On a 50 mm lift shaft, a drive arm 20 mm thick sits against a shoulder, and a second lever has its near face 75 mm from that same shoulder. Something must keep the arm from sliding along the shaft toward the lever. Between the two, the shaft has four flats 40 mm apart, with its corners still on the 50 mm diameter. The corners of the arm's square hole, with their chamfers, reach out to a 54.4 mm circle. A connecting rod sweeps past, and with the lift down a roller track beside the lever comes within 43.7 mm of the shaft's axis, so nothing may stand more than 40 mm from that axis. Torque goes through the flats, which leaves only light forces along the shaft. One per robot, 400 a year.

A plain sleeve fills the 55 mm between arm and lever, and needs no groove or screw in a loaded shaft. It is 54.8 mm long; the 0.2 mm of play lets the lever reach its own seat.

The 50.2 mm bore slides over the shaft's corners, which also centre the sleeve. The outside is 56 mm, which leaves a 55 mm end face inside the chamfer: just past the 54.4 mm circle of the arm's hole, so the end face bears on solid metal all the way round. At 28 mm from the axis, that is far inside the rod's sweep and clear of the roller track.

With only light end loads the 2.9 mm wall is ample. S355 tube is turned to size and zinc-plated, which wastes little material.

The part in FreeCAD (millimetres):

```python
"""Arm spacer."""

import FreeCAD as App
import Part
from FreeCAD import Vector

LEAD = 0.5  # lead-in chamfer of turned pieces
LEVER_Y = 240
LEVER_T = 20
SHAFT_D = 50
ARM_Y = 165
ARM_SPACER = [(56, LEVER_Y - ARM_Y - LEVER_T - 0.2)], [(SHAFT_D + 0.2, LEVER_Y - ARM_Y - LEVER_T - 0.2)]


def contour(steps, side):
    """Points (r, z) along turned steps, outside (1) or inside (-1), with a lead-in on each proud corner."""
    points, z = [], 0
    for k, (d, length) in enumerate(steps):
        drops = [side * (d - steps[j][0]) / 2 if 0 <= j < len(steps) else d for j in (k - 1, k + 1)]
        before, after = [drop > 3.1 * LEAD and length > 3 * LEAD for drop in drops]
        points += [(d / 2 - side * LEAD, z), (d / 2, z + LEAD)] if before else [(d / 2, z)]
        z += length
        points += [(d / 2, z - LEAD), (d / 2 - side * LEAD, z)] if after else [(d / 2, z)]
    return points


profile = ARM_SPACER

inside = contour(profile[1], -1)
points = [Vector(r, 0, z) for r, z in contour(profile[0], 1) + inside[::-1]]
face = Part.Face(Part.makePolygon(points + points[:1]))

result = face.revolve(Vector(0, 0, 0), Vector(0, 0, 1), 360)
Part.show(result)
```
